A wall bed cabinet needs something to hold its two sides at the right distance low down at the back, where the main back panels don't reach. It carries no weight, but must stop the sides twisting when the bed is pulled open with 100 N.

Take the wall and the floor as datums. The sides are 1,524 mm apart inside. Each has a cam bolt 155 mm up, for a 15 mm cam centred 34 mm from the side, and 8 x 30 mm dowels 123 and 187 mm up, in holes 12 mm deep, all 19 mm from the wall. Skirting may be 90 mm high and 15 thick, and the sides are notched 100 mm high for it. The back panels begin 462 mm up. The folding bed sweeps to about 75 mm from the wall. The inside of the cabinet is white gloss and is seen when the bed is down. One per cabinet, 1,000 a year.

The rail has to pass above the skirting, so its lower edge sits 100 mm up, level with the notches in the sides. I make it 110 mm high, which puts the cam at mid-height with a dowel 32 mm above and below. That spread resists twisting better than one dowel could.

It is 18 mm MDF, 1,524 mm long, sawn, bored and lacquered white. With its joints 19 mm from the wall it stands 10 mm clear of the plaster and well outside the bed's sweep.

The cam bores are 15.2 mm wide and 13.5 deep, 34 mm from each end. They open toward the wall, so the face seen below the open bed stays plain. The cams must therefore be turned before the cabinet is pushed back.

The model, in OpenSCAD:

```openscad
// Rear rail. y runs up from its lower edge, 100 mm above the floor; z runs toward the wall from its bored face, 10 mm short of the wall.

$fn = 96;

WIDTH = 1560;
BOARD = 18;
REAR_RAIL_H = 110;
INSIDE = WIDTH / 2 - BOARD;
CAM_D = 15;
CAM_PLAY = 0.2;
CAM_BORE_DEPTH = 13.5;
CAM_REACH = 34;
DOWEL_D = 8;
EDGE_DEPTH = 19;
CAMS = [55];  // above the lower edge
DOWELS = [23, 87];
BOTH = [-1, 1];  // left and right
EPS = 0.01;

// Hole of the dowel diameter, bored into the end of a board that faces along way.
module end_hole(x, y, way, depth) {
    translate([x + way * EPS, y, -BOARD / 2])
        rotate([0, -way * 90, 0])
            cylinder(d = DOWEL_D, h = depth + EPS);
}

// Cam bores, bolt holes and dowel holes at the end of a board that faces along way.
module edge_joint(x, way, cams, dowels) {
    for (y = cams) {
        translate([x - way * CAM_REACH, y, -CAM_BORE_DEPTH])
            cylinder(d = CAM_D + CAM_PLAY, h = CAM_BORE_DEPTH + EPS);
        end_hole(x, y, way, CAM_REACH - DOWEL_D / 2);
    }
    for (y = dowels)
        end_hole(x, y, way, EDGE_DEPTH);
}

difference() {
    translate([-INSIDE, 0, -BOARD])
        cube([2 * INSIDE, REAR_RAIL_H, BOARD]);
    for (s = BOTH)
        edge_joint(s * INSIDE, s, CAMS, DOWELS);
}
```
